- Joins two column tubes of a music stand and locks the height; 20,000 a year.
- Datum: the upper end of the lower tube, 30.14 mm diameter. The collar stays on this tube for good.
- The inner tube, 25.14 mm, slides through and is locked by hand, with 1.5 N·m at most and freed within one turn.
- Hand screw: M6, 20 mm long under its knob, on a 1.6 mm washer. Its wings sweep a 34 mm circle, starting 9 mm above the knob's seat.
- Nuts: M6, 10 mm across flats, 5.2 mm thick.
- At full height, guides of 27.5 mm diameter on the inner tube must be stopped at the datum.
- At the lowest setting, a welded saddle that reaches 14 mm from the axis comes down on the collar.
- Load: 35 N down, and 4 N·m of bending from a push on the desk.

One tube is gripped for good and the other is freed at every change of height, so I use a split sleeve with two separate pinch screws. It is moulded in glass-filled nylon, which springs open when the screw is eased.

The lower bore is 30.16 mm and 26 mm deep, a close fit on the tube. The upper one is 25.35 mm and 24 mm long, which leaves 0.21 mm of play. To close it, the 4.5 mm slit must narrow by about π x 0.21 = 0.66 mm, less than a turn of M6. The step between the bores sits on the tube's end and also stops the guides.

The walls are 2.5 mm, with a bead at each end. The upper ear's seat lies 8.2 mm from the slit's middle, so the wings turn 18.8 mm out and pass the body. The nuts sit in hexagon pockets that open outward, along the mould's pull. Two end cores form the bores and the slit.

CAD program (FreeCAD, mm):

```python
"""Height collar. The shoulder at z = 0 sits on the lower tube. The slit and the ears point along x."""

import math

import FreeCAD as App
import Part
from FreeCAD import Vector

DRAFT = 1
COAT = 0.07  # powder, on each face
CLAMP_PLAY = 0.35
M6_CLEAR = 6.6
NUT_AF = 10
POCKET_AF = NUT_AF + 0.2
LOWER_D = 30
MIDDLE_D = 25
COLLAR_UP, COLLAR_DOWN, COLLAR_WALL, COLLAR_BEAD, BEAD_H, SLIT = 24, 26, 2.5, 1.2, 3, 4.5
EARS = [(19.5, 13), (22, -14)]  # radius and height of the two pinch screws
EAR_D, EAR_SEAT, EAR_NUT, EAR_BACK = 14.5, 8.2, -5, -10.5
COLLAR_NARROW, COLLAR_WIDE = (MIDDLE_D + CLAMP_PLAY) / 2, LOWER_D / 2 + COAT + 0.01


def polygon_face(points):
    return Part.Face(Part.makePolygon(points + points[:1]))


def pinch_ears(r, z):
    """A lug along x, for a screw along y; the slit parts it into two ears."""
    parts = []
    root = EAR_D / 2
    for y in (EAR_BACK, EAR_SEAT):
        tip = root - abs(y) * math.tan(math.radians(DRAFT))
        half = polygon_face([Vector(r, 0, z), Vector(r, 0, z + root), Vector(r, y, z + tip), Vector(r, y, z)])
        parts.append(half.revolve(Vector(r, 0, z), Vector(0, 1, 0), 180))
        section = polygon_face([Vector(r, 0, z - root), Vector(r, 0, z + root),
                                Vector(r, y, z + tip), Vector(r, y, z - tip)])
        parts.append(section.extrude(Vector(-10, 0, 0)))
    return parts[0].multiFuse(parts[1:]).removeSplitter()


def pinch_holes(r, z):
    screw = Part.makeCylinder(M6_CLEAR / 2, 2 * EAR_D, Vector(r, -EAR_D, z), Vector(0, 1, 0))
    corner = POCKET_AF / math.cos(math.pi / 6) / 2
    hexagon = polygon_face([
        Vector(r + corner * math.cos(i * math.pi / 3), EAR_NUT, z + corner * math.sin(i * math.pi / 3))
        for i in range(6)
    ])
    pocket = hexagon.extrude(Vector(0, -EAR_D, 0))
    return screw.fuse(pocket)


def bead(r, z):
    disc = Part.makeCylinder(r + COLLAR_BEAD, BEAD_H, Vector(0, 0, z))
    return disc.makeFillet(0.6, [e for e in disc.Edges if isinstance(e.Curve, Part.Circle)])


narrow, wide = COLLAR_NARROW, COLLAR_WIDE
profile = polygon_face([
    Vector(0, 0, -COLLAR_DOWN), Vector(wide + COLLAR_WALL, 0, -COLLAR_DOWN), Vector(wide + COLLAR_WALL, 0, -1),
    Vector(narrow + COLLAR_WALL, 0, 6), Vector(narrow + COLLAR_WALL, 0, COLLAR_UP), Vector(0, 0, COLLAR_UP),
])
collar = profile.revolve(Vector(0, 0, 0), Vector(0, 0, 1), 360)
collar = collar.fuse(bead(narrow + COLLAR_WALL, COLLAR_UP - BEAD_H))
collar = collar.fuse(bead(wide + COLLAR_WALL, -COLLAR_DOWN))
for ear in EARS:
    collar = collar.fuse(pinch_ears(*ear))
collar = collar.cut(Part.makeCylinder(narrow, COLLAR_UP))
collar = collar.cut(Part.makeCylinder(wide, COLLAR_DOWN, Vector(0, 0, -COLLAR_DOWN)))
collar = collar.cut(Part.makeBox(2 * LOWER_D, SLIT, 2 * COLLAR_DOWN, Vector(0, -SLIT / 2, -COLLAR_DOWN)))
for ear in EARS:
    collar = collar.cut(pinch_holes(*ear))

result = collar.removeSplitter()
Part.show(result)
```
